We need a cover for the belt side of a robot's lower arm, 1,000 a year. It keeps dust out and fingers away from two running belts, and comes off for belt changes. It carries only its own weight and knocks, swinging at up to 280°/s indoors.

Datum: shoulder axis on the arm's milled face, x toward the elbow, y toward the arm's back, in mm. The face's edge runs anticlockwise round these arcs, joined by tangent lines: R69 at (0,0), hollow R70 at (108,−89), hollow R200 at (275,−219), R55 at (445,0), R200 at (285,−123), R300 at (110,−223).

M5 threads in the face: (−4,61), (44,−42), (−55,−26), (80,68), (184,69), (343,61), (421,50), (404,−38), (182,−11), (290,−11.5).

Beneath it, screw heads stand 24.3 high at (140,36) and (230,29), and 23.7 at (0,0) and (445,0). The belts reach 19. The outside should follow the arm's edge. A film of liquid gasket between rim and face seals the joint.

The cover has to clear 24.3 mm and clamp at ten scattered points. A thermoformed shell would need separate pillars at the screws. Injection moulding in PC-ABS forms them in one shot, and 1,000 a year can carry a simple two-plate mould.

The wall is 3 mm and the height 29 mm, which leaves 26 mm inside and 1.7 mm over the tallest screw head. The rim follows the arm's edge, and the sides round in by about 30 mm toward the top. At the rim they lean about 4°, inside and out, so the shell leaves the mould without slides.

Each screw sits in a 10.3 mm well on a 3 mm floor. The boss round it reaches down to the arm's face, so tightening doesn't bend the shell. Holes are 5.8 mm, to allow for moulding tolerance over 569 mm of length. The gate gets its own flat on the back edge, 9 by 2 mm and 0.2 mm proud, where it can be trimmed without touching the sealing rim.

The part in FreeCAD (millimetres):

```python
"""Belt cover."""

import math
import FreeCAD as App
import Part
from FreeCAD import Vector

ARM_LENGTH = 445
BUTTON_HEAD = {3: (5.7, 1.65, 2), 4: (7.6, 2.2, 2.5), 5: (9.5, 2.75, 3)}  # ISO 7380: head, height, key
ARM_OUTLINE = [(0, 0, 69), (108, -89, -70), (275, -219, -200), (ARM_LENGTH, 0, 55), (285, -123, 200), (110, -223, 300)]  # a negative radius is hollow
ARM_CROWN, ARM_COVER_WALL = (30, 29), 3
ARM_GATE = (235, 77)  # on the cover's rim, at the arm's back
GATE_LAND = (9, 2, 0.2)  # width and height of the flat on a cover's edge that takes its gate, and how far it stands out
ARM_SCREWS = [(-4, 61), (44, -42), (-55, -26), (80, 68), (184, 69), (343, 61), (421, 50), (404, -38), (182, -11), (290, -11.5)]


def revolved(profile):
    """A solid about z from (radius, z) corners."""
    points = [Vector(r, 0, z) for r, z in profile]
    return Part.Face(Part.makePolygon(points + points[:1])).revolve(Vector(0, 0, 0), Vector(0, 0, 1), 360)


def peg(d, z0, z1, draft):
    """A round boss of diameter d at z1, with draft toward z0."""
    return revolved([(0, z0), (d / 2 + abs(z1 - z0) * math.tan(math.radians(draft)), z0), (d / 2, z1), (0, z1)])


def outline(circles, inset=0.0, z=0.0):
    """The wire that runs anticlockwise round (x, y, radius) circles, from tangent to tangent."""
    circles = [(Vector(x, y, z), r - inset) for x, y, r in circles]
    ways = [math.atan2((b - a).y, (b - a).x) + math.asin((p - q) / (b - a).Length) for (a, p), (b, q) in zip(circles, circles[1:] + circles[:1])]
    on = lambda k, way: circles[k][0] + Vector(math.sin(way), -math.cos(way), 0) * circles[k][1]
    edges = []
    for k, way in enumerate(ways):
        sweep = (way - ways[k - 1]) % math.tau - math.tau * (circles[k][1] < 0)
        edges += [Part.Arc(on(k, way - sweep), on(k, way - sweep / 2), on(k, way)).toShape(), Part.LineSegment(on(k, way), on((k + 1) % len(ways), way)).toShape()]
    return Part.Wire(edges)


def oblong(length, width, radius, at=(0, 0)):
    return [(at[0] + i * (length / 2 - radius), at[1] + j * (width / 2 - radius), radius) for i, j in ((-1, -1), (1, -1), (1, 1), (-1, 1))]


def lofted(circles, levels, ruled=True):
    """A solid through one outline at several (z, inset) levels."""
    return Part.makeLoft([outline(circles, inset, z) for z, inset in levels], True, ruled, False, 8)


def crown(size, wall=0.0, start=4):
    """Levels of a side that rounds in by size[0] while it rises by size[1]."""
    sink = math.sin(math.radians(4))
    rise = size[1] / (1 - sink)
    turns = [math.radians(start + (87 - start) * k / 6) for k in range(7)]
    return [(-rise * sink + (rise - wall) * math.sin(t), size[0] - (size[0] - wall) * math.cos(t)) for t in turns]


def cover_bodies(circles, size, wall, screws, screw, gate):
    """The outer body with the gate's land, the room inside less the screw bosses, and the screws' wells."""
    well, hole, top = BUTTON_HEAD[screw][0] / 2 + 0.4, screw / 2 + 0.4, size[1] + 2
    room = lofted(circles, crown(size, wall=wall, start=2), ruled=False)
    rim = outline(circles)
    bosses = []
    for x, y in screws:
        # each boss has its seam toward the rim, buried in the wall
        out = rim.distToShape(Part.Vertex(x, y, 0))[1][0][0] - Vector(x, y, 0)
        boss = peg(2 * well + 3.6, top, -2, 1)
        boss.rotate(Vector(0, 0, 0), Vector(0, 0, 1), math.degrees(math.atan2(out.y, out.x)))
        bosses.append(boss.translated(Vector(x, y, 0)))
    wells = [revolved([(0, 0), (hole, 0), (hole + 0.1, wall), (well, wall), (well + top / 60, top), (0, top)]).translated(Vector(x, y, 0)) for x, y in screws]
    body = lofted(circles, crown(size), ruled=False)
    width, height, proud = GATE_LAND
    land = lofted(oblong(width, 2, 0.8, (0, proud - 1)), [(0, 0), (height, 0.03)]).translated(Vector(gate[0], gate[1], 0))
    return body.fuse(land).removeSplitter(), room.cut(bosses), wells


body, room, wells = cover_bodies(ARM_OUTLINE, ARM_CROWN, ARM_COVER_WALL, ARM_SCREWS, 5, ARM_GATE)

result = body.cut(room).cut(wells)
Part.show(result)
```
